A limit switch ends the rise of a lifting table. It needs a fixed support on the table's welded steel base, where a dog on the table meets its plunger from below.

Datum: top of the base rail, a 40 mm wide tube, on its centre line.
- The switch's mounting face is upright, 5 mm outside the centre line, and looks toward the table's middle. The rail reaches 15 mm behind this face.
- Two M5 screws hold the switch, side by side, 24 mm apart and 342 mm above the rail. Its foot is 5 mm thick and slotted for height; the screws are 12 mm long.
- The plunger pushes up with at most 40 N, 26 mm in front of the face. The switch may move by no more than 0.2 mm.
- A table leg passes 40 mm to one side of the switch's middle.
- Six are needed a year.

An upright flat bar, welded to the rail at its foot, is enough. I take 40 x 15 mm S235: 15 mm fills the rail behind the mounting face, and 40 mm leaves 8 mm of steel beyond each screw's centre and 20 mm to the passing leg.

The push acts 26 + 7.5 mm from the bar's middle, so it bends the post by 40 x 33.5 = 1,340 N mm. At 342 mm up, the post gives 0.03 mm, well inside 0.2 mm.

The bar is sawn to 354 mm, which puts its top 12 mm above the screws. Two M5 threads go right through the 15 mm thickness. Behind the 5 mm foot, the screws hold in 7 mm of it. The slots in the switch set the exact height, so the post needs no fine tolerance.

The model, in FreeCAD:

```python
"""Top switch post.

z = 0 is the top of the rail. y = 0 is the middle of the bar, 12.5 mm outside the rail's centre line; the mounting face is at y = -7.5 and looks toward -y.
"""

import FreeCAD as App
import Part
from FreeCAD import Vector

Y = Vector(0, 1, 0)
SIDES = (1, -1)
POST = 80
FOOT_T = 12
TABLE_Z = 850
TABLE_UP, TABLE_DOWN = 220, 8  # the solid stops, beyond the two limit switches
PLY_T, PLIES, WEAR_T = 22, 3, 2
LEG_TOP = TABLE_Z - WEAR_T - PLIES * PLY_T
GUIDE_X = 865
BASE_H = 60
BASE_TOP = FOOT_T + BASE_H
SWITCH_AT, SWITCH_PITCH, SWITCH_STROKE = (-200, -555, 700), 24, 12
SWITCH_PRESSED, SWITCH_POST, SWITCH_POST_OVER = SWITCH_STROKE - TABLE_DOWN, (40, 15), 12
SWITCH_REACH = LEG_TOP - SWITCH_AT[2] + SWITCH_PRESSED
DOG_Z = 120
TOP_SWITCH_AT = (GUIDE_X - POST, -SWITCH_AT[1], DOG_Z + TABLE_UP - SWITCH_STROKE + SWITCH_REACH)


def switch_spots(z):
    """A limit switch's screw holes in its post."""
    return [Vector(s * SWITCH_PITCH / 2, -SWITCH_POST[1] / 2, z - BASE_TOP) for s in SIDES]


z = TOP_SWITCH_AT[2]

width, depth = SWITCH_POST
post = Part.makeBox(width, depth, z + SWITCH_POST_OVER - BASE_TOP, Vector(-width / 2, -depth / 2, 0))
for spot in switch_spots(z):
    post = post.cut(Part.makeCylinder(5 / 2, depth, spot, Y))

result = post
Part.show(result)
```
